Three of the six rotors on a delivery drone turn clockwise, seen from above. Each has three of these blades, which fold sideways for parking.

- Pivot: a 4 mm upright pin, 17 mm from the shaft. Plastic washers, 9 mm across, hold the blade's root from above and below, 5.7 mm apart.
- The next rotor's shaft is 513 mm away, with blades of the same length, which may turn at the same height.
- Thrust of a whole rotor: 15.5 N at 2,950 rpm with no more than 0.44 N m, and 31 N at 4,200 rpm with no more than 0.9 N m.
- Pull on the pivot at full speed: allow 350 N.
- Rain, dust, -15 to 45 °C; people handle the blades.
- The blades of a rotor must match closely in mass.
- 4,500 a year.

Two equal rotors 513 mm apart must stay under 256 mm radius. I take 240 mm, which leaves 33 mm between tips.

Inner parts of a blade move slowly and need more angle, so pitch falls from 25° at 58 mm radius to 10.5° at the tip. In plan the blade is widest, 39 mm, at 75 mm radius. Thickness drops from 5.4 mm near the root to 1.2 mm at the tip, which keeps the pull down. Edges are 0.8 mm blunt, so they fill in the mould and are safer to touch.

Injection moulding in PA6-GF30 repeats this twisted shape and its mass. The root is a 13 mm disc, 5.7 mm thick, with a 4.15 mm hole: 350 N gives 7 MPa beside the hole. Bending is harder on it. A third of 31 N, acting near 168 mm radius, would put about 80 MPa into an 11 x 4.4 mm section beyond the disc. The sharp inside corner at the disc's rim about doubles the stress there, to 160 MPa; a 0.5 mm radius would leave 1.7 times, 136 MPa. So the blade swells toward the disc, to 5.4 mm, and its flanks get fuller. That brings the stress at the rim down to about 45 MPa, or 90 MPa if the corner still doubles it. Farther out, where the swelling fades smoothly, some 60 MPa are left. The 90 MPa need a fatigue test.

At its thickest the blade stays 0.15 mm below the disc's faces, clear of hub and washers. This step grows toward the blade's edges, where bending is milder. The swelling adds about 0.14 g, so near the pivot that the pull grows by less than 1 N.

CAD program (CadQuery, mm):

```python
"""Right blade."""

import math
import cadquery as cq

DRAFT = 1  # outer faces of mouldings
WASHER_T = 0.8
PIVOT_R = 17
PIVOT_L = 14
BLADE_HOLE = 4.15
SEAT_DEPTH = 2
CAP_T = 2
WAVE_FITTED = 2.7
ROOT_D, ROOT_T = 13, PIVOT_L - SEAT_DEPTH - 2 * WASHER_T - WAVE_FITTED - CAP_T
BLADE_LAND = 0.8  # edges are blunt
BLADE_ROWS = [  # radius, leading edge, trailing edge, pitch angle, thickness
    (20, 5.5, -5.5, 0, 5.4), (24, 5.5, -5.5, 0, 5.4), (30, 5.5, -5.5, 3, 4.8), (42, 9, -10, 17, 4.3), (58, 15, -21, 25, 4), (75, 16, -23, 24, 3.6), (110, 14, -19, 19.5, 3),
    (150, 11, -14, 16, 2.4), (190, 8, -11, 13.5, 2), (220, 5, -9, 12, 1.6), (233, 1, -9, 11, 1.4), (240, -4, -10, 10.5, 1.2)]
ROOT_FLANKS = [(24, 0.5), (42, 1)]  # radius, exponent of the profile: fuller flanks relieve the corner at the disc


def tan(degrees):
    return math.tan(math.radians(degrees))


def between(rows, x):
    """The row at x, on curves that pass through the rows and never overshoot them."""
    x = min(max(x, rows[0][0]), rows[-1][0])
    k = min(sum(row[0] <= x for row in rows), len(rows) - 1) - 1
    rates = [[(v - u) / (b[0] - a[0]) for u, v in zip(a, b)] for a, b in zip(rows, rows[1:])]
    slopes = [rates[0], *([2 * p * q / (p + q) if p * q > 0 else 0 for p, q in zip(a, b)] for a, b in zip(rates, rates[1:])), rates[-1]]
    step = rows[k + 1][0] - rows[k][0]
    t = (x - rows[k][0]) / step
    return [(1 + 2 * t) * (1 - t) ** 2 * a + t * (1 - t) ** 2 * step * p + t * t * (3 - 2 * t) * b + t * t * (t - 1) * step * q
            for a, b, p, q in zip(rows[k], rows[k + 1], slopes[k], slopes[k + 1])][1:]


def blade_radii():
    """Where the blade's sections stand: closer at root and tip."""
    first, last = BLADE_ROWS[0][0], BLADE_ROWS[-1][0]
    return [first + (last - first) * (0.4 * k / 24 + 0.3 * (1 - math.cos(math.pi * k / 24))) for k in range(25)]


def blade_section(radius):
    lead, trail, pitch, thick = between(BLADE_ROWS, radius)
    flank = between(ROOT_FLANKS, radius)[0]
    camber = 0.3 * pitch / 22
    sides = []
    for way, share in ((1, 0.5 + camber), (-1, 0.5 - camber)):
        points = []
        for u, full in ((0, 0), (0.08, 0.6), (0.3, 1), (0.55, 0.88), (0.8, 0.48), (1, 0)):
            y = lead + (trail - lead) * u
            points.append((y, y * tan(pitch) + way * (BLADE_LAND / 2 + share * full ** flank * (thick - BLADE_LAND))))
        sides.append(points)
    upper, lower = sides
    return (
        cq.Workplane("YZ", origin=(radius - PIVOT_R, 0, 0))
        .spline(upper, parameters=[0, 0.12, 0.33, 0.57, 0.8, 1])
        .lineTo(*lower[-1])
        .spline(lower[::-1], parameters=[0, 0.2, 0.43, 0.67, 0.88, 1])
        .close()
        .val()
    )


def make_left_blade():
    """Turns anticlockwise from above; the pivot is the origin."""
    blade = cq.Workplane(obj=cq.Solid.makeLoft([blade_section(radius) for radius in blade_radii()]))
    half = ROOT_T / 2
    end_r = ROOT_D / 2 - half * tan(DRAFT)
    root = (
        cq.Workplane("XZ")
        .polyline([(0, -half), (end_r, -half), (ROOT_D / 2, 0), (end_r, half), (0, half)])
        .close()
        .revolve(360, (0, 0, 0), (0, 1, 0))
    )
    hole = cq.Workplane("XY").circle(BLADE_HOLE / 2).extrude(ROOT_T, both=True)
    return blade.union(root).cut(hole)


def make_right_blade():
    return make_left_blade().mirror("XZ")


result = make_right_blade()
```
